A forked head tilts ±125° about this neck at the end of a robot's forearm. From the crossing of forearm axis x and tilt axis y, in mm: the forearm's flange, 110 square, meets the neck at x = −165 with eight M8 screws on a 112 circle. A 63.96 bearing sleeve enters there and reaches x = −55. The tilt reducer's carrier seats at y = −44 (pilot 65.96, ten M6 on 82). An 8 mm pin 46 below the forearm axis clocks the flange, and a 6 mm pin 37.6 behind and 13.7 below the tilt axis clocks the carrier. The gauge that zeroes the tilt enters a 6 mm hole on top of the flange, at x = −151. At y = 54 a 50 x 72 x 12 bearing and a 7 wide seal of the same diameters go in. The fork's cheeks stand at y = −47 and 57, and at full tilt the head's bridge, above or below the stem, leaves an 83 cylinder round the forearm axis. The bridge passes 52 from the tilt axis. Bevel gears mesh in grease at the crossing. Worst load: 640 N m about the tilt axis with a 1.24 kN side force. Wheels drip on it. 300 a year are needed.

Two crossing bores make a T, and one T-shaped core gives both in a sand casting. Ductile iron suits it because the stem must be slim. The mould parts through both axes, so a recess in the stem's side would be an undercut, and a flat pad there would drag in the sand: the stem is plain and round. Upright faces would drag too, so the flange's front, back and sides and the barrel's ends lean in by 1.5° from the parting line. There the flange stands 1 mm outside the forearm's on each side, and the faces to be milled carry 3 to 4.6 mm of stock.

The stem is 76 mm outside, to pass inside the head's 83 mm cylinder, and 64 mm inside for the sleeve. That 6 mm wall carries 640 + 1,240 x 0.12 = 789 N m; with a section modulus of 21,400 mm³ the stress is 37 MPa.

The cross barrel is 99 mm in diameter and 98 mm long, 3 mm clear of each cheek. It is bored 66 mm from the reducer's side and 72 mm, 20 mm deep, from the other. If the 58 mm cast opening were left between them as the bearing's shoulder, it would clear the bearing's turning inner ring, 57 mm outside, by only 0.5 mm, and a core can shift by more, so it might rub. The 66 mm bore is therefore 78 mm deep, right up to the bearing's seat; the step from 66 to 72 mm is the shoulder, and clears the ring by 4.5 mm.

The flange is at least 28 mm thick, with M8 threads 18 mm deep. Three milled sides finish every seat. M10 ports above and below the barrel let grease in and out.

CAD program (FreeCAD, mm):

```python
"""Wrist neck."""

import FreeCAD as App
import Part
from FreeCAD import Vector
from math import cos, radians, sin, tan


def polar(radius, angle):
    return radius * cos(radians(angle)), radius * sin(radians(angle))


def both_sides(half):
    return half + [(u, -v, *r) for u, v, *r in reversed(half)]


FOREARM_LENGTH = 990
STOCK = 3
DRAFT = 1.5
SNUG = 0.01
PITCH = {6: 1, 8: 1.25}
CARRIER_HOLES = [polar(41, a) for a in range(-135, 136, 30)]
OUTPUT_DOWEL = (polar(40, 160), 6)  # place and diameter
NECK_DOWEL = ((0, -46), 8)
TUBE_END = 825
WRIST_FLANGE = both_sides([(55, 38, 8), (38, 55, 8), (-38, 55, 8), (-55, 38, 8)])
WRIST_SCREWS = [polar(56, 45 + 90 * k + a) for k in range(4) for a in (-10, 10)]
NECK_FACE, NECK_FLANGE, BARREL, BARREL_RIGHT, BARREL_LEFT = TUBE_END - FOREARM_LENGTH, -137, 99, -44, 54
NECK = [(50, NECK_FLANGE - 2, 0), (38, -120, 25), (38, -10, 0)]
NECK_OUTLINE = [*WRIST_FLANGE[:4], (-56, 0, 200), *WRIST_FLANGE[4:], (56, 0, 200)]  # its sides lean in by 1 in 38, the draft


def contour(corners):
    """The closed wire through corners (x, y) or (x, y, radius)."""
    spots, turns, edges = [Vector(c[0], c[1], 0) for c in corners], [], []
    for k, here in enumerate(spots):
        radius = corners[k][2] if len(corners[k]) > 2 else 0
        if not radius:
            turns.append([here])
            continue
        back = (spots[k - 1] - here).normalize()
        on = (spots[(k + 1) % len(spots)] - here).normalize()
        half = back.getAngle(on) / 2
        middle = (back + on).normalize()
        turns.append([here + back * (radius / tan(half)),
                      here + middle * (radius / sin(half) - radius),
                      here + on * (radius / tan(half))])
    for turn, following in zip(turns, turns[1:] + turns[:1]):
        if len(turn) == 3:
            edges.append(Part.Arc(*turn).toShape())
        if (following[0] - turn[-1]).Length > 1e-6:
            edges.append(Part.LineSegment(turn[-1], following[0]).toShape())
    return Part.Wire(edges)


def round_body(place, way, outline):
    """An outline of (radius, level) turned about an axis."""
    corners = [(0, outline[0][1]), *outline, (0, outline[-1][1])]
    points = [Vector(r, 0, z) for r, z in corners]
    body = Part.Face(Part.makePolygon(points + points[:1])).revolve(Vector(0, 0, 0), Vector(0, 0, 1), 360)
    body.Placement = App.Placement(place, App.Rotation(Vector(0, 0, 1), way))
    return body


def bore(place, way, d, depth, lead):
    """A round milled seat. lead: the chamfer at the mouth."""
    radius = d / 2
    return round_body(place, way, [(radius, -depth), (radius, -lead), (radius + lead, 0), (radius + lead, 1)])


def drilled(d, depth, kind):
    """Diameter and depth of the drill that goes ahead of a tap or a reamer."""
    if kind == "tap":
        return round(d - PITCH[d] + 0.01, 1), depth + 3 * PITCH[d]
    return d - 0.2, depth + 0.6


def hole(place, way, d, depth, kind):
    drill, deep = drilled(d, depth, kind)
    return round_body(place, way, [(0.1, -deep - 0.3 * drill), (drill / 2, -deep), (drill / 2, -depth),
                                   (d / 2, -depth), (d / 2, 1)])


def dowel_hole(place, way, d):
    """Takes one half of a dowel that is twice as long as thick."""
    return hole(place, way, d, d + 1, "ream")


def zero_hole(place, way):
    """An axis is zeroed with a two-pin gauge, which enters a reamed hole in each of its two links."""
    return hole(place, way, 6, 10, "ream")


def leaning(start, end, reach=60):
    """An outline across the parting plane, z = 0, whose two ends lean in with the draft, to start and end at its top and bottom."""
    lean = reach * tan(radians(DRAFT))
    return [(start - lean, 0), (start, reach), (end, reach), (end + lean, 0), (end, -reach), (start, -reach)]


def wrist_neck_skin():
    profile = [(NECK[0][1], 0), *[(x, r, radius) for r, x, radius in NECK], (NECK[-1][1], 0)]
    neck = Part.Face(contour(profile)).revolve(Vector(0, 0, 0), Vector(1, 0, 0), 360)
    barrel = round_body(Vector(0, 0, 0), Vector(0, 1, 0), [(BARREL / 2, BARREL_RIGHT), (BARREL / 2, BARREL_LEFT)])
    neck = neck.fuse(barrel).removeSplitter()
    # where the neck runs into the barrel
    joint = [e for e in neck.Edges if -BARREL / 2 < e.CenterOfMass.x < -30]
    neck = neck.makeFillet(3, joint)

    end = NECK_FLANGE + 2
    flange = Part.Face(contour(NECK_OUTLINE)).extrude(Vector(0, 0, end - NECK_FACE))
    flange.Placement = App.Placement(Vector(NECK_FACE, 0, 0), App.Rotation(Vector(1, 1, 1), 120))
    flange = flange.makeFillet(6, [e for e in flange.Edges if abs(e.CenterOfMass.x - end) < 0.01])
    points = [Vector(x, -BARREL, z) for x, z in leaning(NECK_FACE - STOCK, NECK_FLANGE)]
    drafted = Part.Face(Part.makePolygon(points + points[:1])).extrude(Vector(0, 2 * BARREL, 0))
    return neck.fuse(flange.common(drafted)).removeSplitter()


back, right, left, up = Vector(-1, 0, 0), Vector(0, -1, 0), Vector(0, 1, 0), Vector(0, 0, 1)

seats = [
    bore(Vector(NECK_FACE, 0, 0), back, 64, 145, 0.5),
    bore(Vector(0, BARREL_RIGHT, 0), right, 66, 79, 0.5),  # the bore runs out 1 into the bearing's seat, and leaves a step as its shoulder
    bore(Vector(0, BARREL_LEFT, 0), left, 72 - SNUG, 20, 0.5),
]

holes = [hole(Vector(NECK_FACE, y, z), back, 8, 18, "tap") for y, z in WRIST_SCREWS]
(y, z), d = NECK_DOWEL
holes.append(dowel_hole(Vector(NECK_FACE, y, z), back, d))
holes += [hole(Vector(x, BARREL_RIGHT, z), right, 6, 16, "tap") for x, z in CARRIER_HOLES]
(x, y), d = OUTPUT_DOWEL
holes.append(dowel_hole(Vector(x, BARREL_RIGHT, -y), right, d))
holes.append(Part.makeCylinder(5, BARREL + 2, Vector(0, 0, -BARREL / 2 - 1)))  # fill and drain
holes.append(zero_hole(Vector(-151, 0, 55), up))

result = wrist_neck_skin().cut(seats).cut(holes).removeSplitter()
Part.show(result)
```
